This is the outer forearm of a prosthetic arm, 1,000 a year, each to its wearer's scan. Datum: the wrist plate's rear face, on the axis; X toward the hand, Z to the elbow's crease, mm.

- Wrist ring: 49 diameter, x −2.5 to −37.5. M3 countersunk screws at x −10, at 60, 180 and 285° from +Z toward −Y.
- Release button: x −28.85, on −Y, under an 11 mm rubber dome.
- Battery: 69 × 37 × 19, round-edged, front at x −53, upright, loaded from behind.
- Charging socket: 24 × 12 body, 30 × 18 flange, in the −Y side at x −92.
- Inner socket: a 44 spigot reaching x −116, bored 39.2 to take the battery's rear end, with a foam pad inside that holds the battery forward; and a 16 mm band at the mouth, which slants through x −219. Four M3 screws hold the band. Two electrode leads pass at y ±29, z 4.

Load: 152 N across the axis at x 120, or 500 N along it toward the elbow. It is worn daily from −5 to +45 °C. Keep it under 100 mm across.

No two are alike, so a mould or a cast for each is wasted. I print it in PA12 powder, which also gives the inner fittings for nothing. The wall is 2.6 mm. Just behind the ring the load makes 152 N × 160 mm = 24 Nm, about 4 MPa in a 59 mm tube.

Round the ring the shell is solid, with a 49.2 mm bore that leaves 0.1 mm for adhesive. Powder printing holds a bore of this size only to about ±0.3 mm, so a tight one is sanded out to 49.2 before the ring is glued in. The battery slides into a cradle with 1.6 mm walls on three ribs, 0.8 mm clear all round, against a lip at its front; a slot passes its lead. A 2 mm web carries a 44.3 mm collar for the spigot. With the band 90 mm behind, it takes the bending as a couple, so the four screws see mainly the load along the axis, about 125 N each. Spigot and band have 0.15 mm of play all round, which the same ±0.3 mm can use up, so either is sanded down where it binds. Two 8 mm holes in the web pass the electrode leads. The charging socket's flange and the ring's screw heads lie below the surface. The dome and the band's screw heads are let in part of the way, so they catch less on a sleeve.

The model, in CadQuery:

```python
"""Forearm shell."""

import math
import cadquery as cq

WRIST_GAP = 2.5
SUNK_M3 = 6.75
INSERT_END = -27
CATCH = (35.6, 40.8, 3.6)
CATCH_PLAY = 0.05
CATCH_X = INSERT_END - CATCH_PLAY - CATCH[2] / 2
BUTTON_ANGLE = 90
BUTTON_CAP, CAP_SEAT = (11, 7, 0.6), 28.1  # a rubber dome seals the button: outside, inside, thick; its seat's radius
RING_D = 49
RING_END = -37.5
RING_SCREW_X, RING_SCREW_ANGLES, RING_SCREW_SEAT = -10, (60, 180, 285), 27.2  # unevenly spaced, so the ring goes in one way only
FOREARM = ((-258, -44.5, 44.5, -36.5, 47), (-215, -43.5, 43.5, -36.2, 45.5), (-160, -41, 41, -35.8, 42),
           (-100, -35.6, 35.6, -34.6, 36), (-40, -29.6, 29.6, -29.6, 29.6), (-WRIST_GAP, -27, 27, -27, 27))
FOREARM_WALL, SHELL_EDGE, EDGE_SLOPE = 2.6, -219, 0.25  # the shell ends on a slant, at this x on the axis
LIMB_WALL, SEAT_PLAY, SEAT_BAND = 2.4, 0.15, 16  # the socket sits in the shell's mouth on a band
SPIGOT_D = 44
WEB_X = (-124, -116)
WEB_T = 2
WEB_HOLES = (29, 4, 8)
SOCKET_SCREW_ANGLES = (45, 135, 225, 315)
SOCKET_SCREW_SUNK = 0.4
CELL, CELL_X, CELL_PLAY, CRADLE_WALL = (69, 37, 19), -53, 0.8, 1.6  # two round cells, which don't swell, in one pack
CHARGER, CHARGER_AT, CHARGER_TILT = (24, 12, 10), (-92, -31.2, 0), 6  # in the side, its button 0.8 under the surface
X = cq.Vector(1, 0, 0)
Z = cq.Vector(0, 0, 1)


def hole(d, at, way, depth, sink=0):
    """A hole from `at` along `way`, with a 90 degree countersink if asked."""
    mouth = [(-1, sink / 2), (0, sink / 2), ((sink - d) / 2, d / 2)] if sink else [(0, d / 2)]
    steps = [(mouth[0][0], 0), *mouth, (depth, d / 2), (depth, 0)]
    side = way.cross(Z if abs(way.z) < 0.9 else X)
    return cq.Workplane(cq.Plane(origin=at, xDir=way, normal=side)).polyline(steps).close().revolve(360, (0, 0), (1, 0))


def section(x, y0, y1, z0, z1, mid):
    """The outline across X at x: y0 to y1 wide at height mid, z0 to z1 high, half an ellipse above mid and half below."""
    y, half, edges = (y0 + y1) / 2, (y1 - y0) / 2, []
    for first, high in ((0, z1 - mid), (12, mid - z0)):
        turns = [(first + k) * math.pi / 12 for k in range(13)]
        points = [cq.Vector(x, y + half * math.cos(t), mid + high * math.sin(t)) for t in turns]
        ways = [cq.Vector(0, 0, high * math.cos(t) * math.pi / 12) for t in (turns[0], turns[-1])]
        edges.append(cq.Edge.makeSpline(points, tangents=ways, parameters=list(range(13)), scale=False))
    return cq.Wire.assembleEdges(edges)


def even(rows):
    """Rows at even steps, on curves that pass through the given ones and never overshoot them: a loft through uneven sections bulges."""
    steps = [math.hypot(b[0] - a[0], max(abs(v - u) for u, v in zip(a[1:5], b[1:5]))) for a, b in zip(rows, rows[1:])]
    rates = [[(v - u) / h for u, v in zip(a, b)] for a, b, h in zip(rows, rows[1:], steps)]
    slopes = [rates[0], *([2 * p * q / (p + q) if p * q > 0 else 0 for p, q in zip(a, b)] for a, b in zip(rates, rates[1:])), rates[-1]]
    out, count = [], min(max(round(sum(steps) / 15), 20), 40)
    for i in range(count):
        s, k = i * sum(steps) / (count - 1), 0
        while k < len(steps) - 1 and s > steps[k]:
            s, k = s - steps[k], k + 1
        t, h = s / steps[k], steps[k]
        out.append([(1 + 2 * t) * (1 - t) ** 2 * a + t * (1 - t) ** 2 * h * p + t * t * (3 - 2 * t) * b + t * t * (t - 1) * h * q
                    for a, b, p, q in zip(rows[k], rows[k + 1], slopes[k], slopes[k + 1])])
    return out


def laid(rows, wall=0.0, past=1.0):
    """Even rows (x, y0, y1, z0, z1, mid), moved in by wall; a room inside runs past both ends."""
    rows = [(*r, (r[3] + r[4]) / 2) for r in rows]
    if wall:
        moved = []
        for k, r in enumerate(rows):
            a, b = rows[max(k - 1, 0)], rows[min(k + 1, len(rows) - 1)]
            sides = [r[i] + wall * math.hypot(1, (b[i] - a[i]) / (b[0] - a[0])) * (1 if i % 2 else -1) for i in range(1, 5)]
            moved.append((r[0], *sides, r[5]))
        moved[0] = (moved[0][0] - past, *moved[0][1:])
        moved[-1] = (moved[-1][0] + past, *moved[-1][1:])
        rows = moved
    return even(rows)


def row_at(rows, x):
    """y0, y1, z0 and z1 of a body at x."""
    rows = laid(rows)
    a, b = next((a, b) for a, b in zip(rows, rows[1:]) if a[0] <= x < b[0])
    return [u + (v - u) * (x - a[0]) / (b[0] - a[0]) for u, v in zip(a[1:5], b[1:5])]


def radial(angle):
    a = math.radians(angle)
    return cq.Vector(0, -math.sin(a), math.cos(a))


BUTTON_WAY = radial(BUTTON_ANGLE)


def forearm(wall=0.0):
    return cq.Workplane(obj=cq.Solid.makeLoft([section(*r) for r in laid(FOREARM, wall)]))


def socket_screw(angle):
    """The seat of a screw's head over the middle of the band, and the way outward."""
    way = radial(angle)
    _, half, low, high = row_at(FOREARM, SHELL_EDGE)
    x = SHELL_EDGE + SEAT_BAND / 2 + EDGE_SLOPE * (high + low + (high - low) * way.z) / 2
    _, half, low, high = row_at(FOREARM, x)
    deep = (high - low) / 2
    out = cq.Vector(0, way.y / half, way.z / deep).normalized()
    return cq.Vector(x, half * way.y, low + deep + deep * way.z) - out * SOCKET_SCREW_SUNK, out


def across(x):
    return cq.Workplane("YZ", origin=(x, 0, 0))


tilt = math.radians(CHARGER_TILT)
charger = cq.Plane(origin=CHARGER_AT, xDir=(math.cos(tilt), math.sin(tilt), 0), normal=(-math.sin(tilt), math.cos(tilt), 0))  # its flange's seat, Z inward


def charger_room(offset, more):
    return cq.Workplane(charger).workplane(offset=offset).slot2D(CHARGER[0] + 2 * more, CHARGER[1] + 2 * more).extrude(-10)


front, cradle, (mouth, web) = CELL_X + CRADLE_WALL, 18 - CELL[0], WEB_X


def cell_room(x, more):
    return across(x).slot2D(CELL[1] + 2 * more, CELL[2] + 2 * more, 90).extrude(cradle)


inside = (
    across(-WRIST_GAP).rect(80, 80).extrude(RING_END + WRIST_GAP - 2.5)
    .union(cell_room(front, CELL_PLAY + CRADLE_WALL))
    .union(across(front).rect(1.6, 90).extrude(cradle))
    .union(across(front).center(22.5, 0).rect(45, 1.6).extrude(cradle))
    .cut(across(front).center(-7.5, 0).rect(15, 16).extrude(cradle))  # the pack's lead slides in along this slot
    .union(charger_room(2.5, 5))
    .union(across(web).rect(90, 90).extrude(-WEB_T))
    .union(across(mouth).circle(SPIGOT_D / 2 + LIMB_WALL).extrude(web - mouth))
    .intersect(forearm(FOREARM_WALL / 2))
)

y, z, d = WEB_HOLES
shell = (
    forearm()
    .cut(forearm(FOREARM_WALL))
    .union(inside)
    .cut(across(0).circle((RING_D + 0.2) / 2).extrude(RING_END))
    .cut(across(0).circle((RING_D - 6) / 2).extrude(RING_END - 3))
    .cut(hole(SPIGOT_D + 2 * SEAT_PLAY, (mouth, 0, 0), X, web - mouth, sink=SPIGOT_D + 2))
    .cut(across(mouth).pushPoints([(y, z), (-y, z)]).circle(d / 2).extrude(web - mouth))
    .cut(cell_room(CELL_X, CELL_PLAY))
    .cut(cell_room(front, -2.5))
    .cut(charger_room(4, 0.2))
    .cut(charger_room(0, 3.2))
)

# the shell's slanted edge
strip = [(SHELL_EDGE + EDGE_SLOPE * z + x, z) for x, z in ((-80, -60), (0, -60), (0, 60), (-80, 60))]
shell = shell.cut(cq.Workplane("XZ").polyline(strip).close().extrude(60, both=True))

for angle in RING_SCREW_ANGLES:
    way = radial(angle)
    shell = shell.cut(hole(3.4, X * RING_SCREW_X + way * RING_SCREW_SEAT, way * -1, 4, sink=SUNK_M3))

button = X * CATCH_X + BUTTON_WAY * CAP_SEAT
shell = shell.cut(hole(BUTTON_CAP[1], button, BUTTON_WAY * -1, 5))
shell = shell.cut(hole(BUTTON_CAP[0] + 0.4, button, BUTTON_WAY, 3))

for angle in SOCKET_SCREW_ANGLES:
    seat, out = socket_screw(angle)
    shell = shell.cut(hole(3.4, seat, out * -1, 5))
    shell = shell.cut(hole(6.2, seat, out, 3))

result = shell
```
